Design the drum's half of a flexible shaft coupling. Its datum is the face toward the other half, 2 mm away.

- Shaft: 40.02 mm seat, 65 mm long, flush with the datum face and ending at a shoulder. A 12 x 8 x 56 mm key, centred on the seat, stands 3 mm proud.
- The other half carries four 18 mm pins on a 122 mm circle, at 45° to the key. Each has a polyurethane bush, 25 mm across, that reaches 24 mm past the datum face, then a 22 mm head that ends at 28 mm.
- The bushes must slide in at assembly and allow slight misalignment.
- Torque is 280 N m in either direction, and the half must not creep along the shaft.
- It runs indoors near wet grit. 200 are wanted a year.

The pins fix the flange: at 28 mm thick it covers each bush and its head. The four holes are 26 mm, 1 mm over the bushes, so these slide in and can tilt a little. At 280 N m each bush carries 1,148 N, or 2.7 MPa on its 18 x 24 mm pin.

The flange is 158 mm across, which leaves 5 mm of metal outside the holes. The hub is 94 mm, so the holes pass it by 1 mm, just the corner fillet's radius.

C45 steel is turned and bored to 40.00 mm. The shaft is 0.02 mm larger, so the half is warmed to go on and then sits without play against the shoulder. The keyway runs right through, so it can be broached. An M10 set screw over the key, 47 mm from the face, stops creep. The surface stays bare steel and needs a wipe of oil.

The part in FreeCAD (millimetres):

```python
"""Bush half."""

import FreeCAD as App
import Part
from FreeCAD import Vector

CHAMFER = 1
SHOULDER_R = 1
FLANGE_D = 158
BUSH_FLANGE = 28
HUB_D = 94
HUB_L = 65
PINS = 4
PIN_CIRCLE = 122
BUSH_HOLE = 26
SEAT_D = 40
KEY_W = 12
KEYWAY_TOP = 23.3
SET_D = 10
SET_Z = 47


def pin_places():
    return [180 / PINS + i * 360 / PINS for i in range(PINS)]


flange = BUSH_FLANGE
hole = BUSH_HOLE

hub = Part.makeCylinder(HUB_D / 2, HUB_L)
seat = Part.makeCylinder(SEAT_D / 2, HUB_L)
keyway = Part.makeBox(KEYWAY_TOP, KEY_W, HUB_L, Vector(0, -KEY_W / 2, 0))
pin = Part.makeCylinder(hole / 2, HUB_L, Vector(PIN_CIRCLE / 2, 0, 0))
pin_holes = [pin.rotated(Vector(0, 0, 0), Vector(0, 0, 1), a) for a in pin_places()]
set_hole = Part.makeCylinder(SET_D / 2, HUB_D, Vector(0, 0, SET_Z), Vector(1, 0, 0))

body = Part.makeCylinder(FLANGE_D / 2, flange)
rims = [e for e in body.Edges if isinstance(e.Curve, Part.Circle)]
body = body.makeChamfer(CHAMFER, rims)
body = body.fuse(hub).cut(seat).removeSplitter()

top = [e for e in body.Edges if e.BoundBox.ZMin > HUB_L - 0.5]
body = body.makeChamfer(CHAMFER, top)

# the circle where the hub meets the flange
root = [
    e
    for e in body.Edges
    if isinstance(e.Curve, Part.Circle)
    and abs(e.Curve.Radius - HUB_D / 2) < 0.01
    and abs(e.Curve.Center.z - flange) < 0.01
]
body = body.makeFillet(SHOULDER_R, root)

body = body.cut(keyway)
for pin_hole in pin_holes:
    body = body.cut(pin_hole)
result = body.cut(set_hole).removeSplitter()

Part.show(result)
```
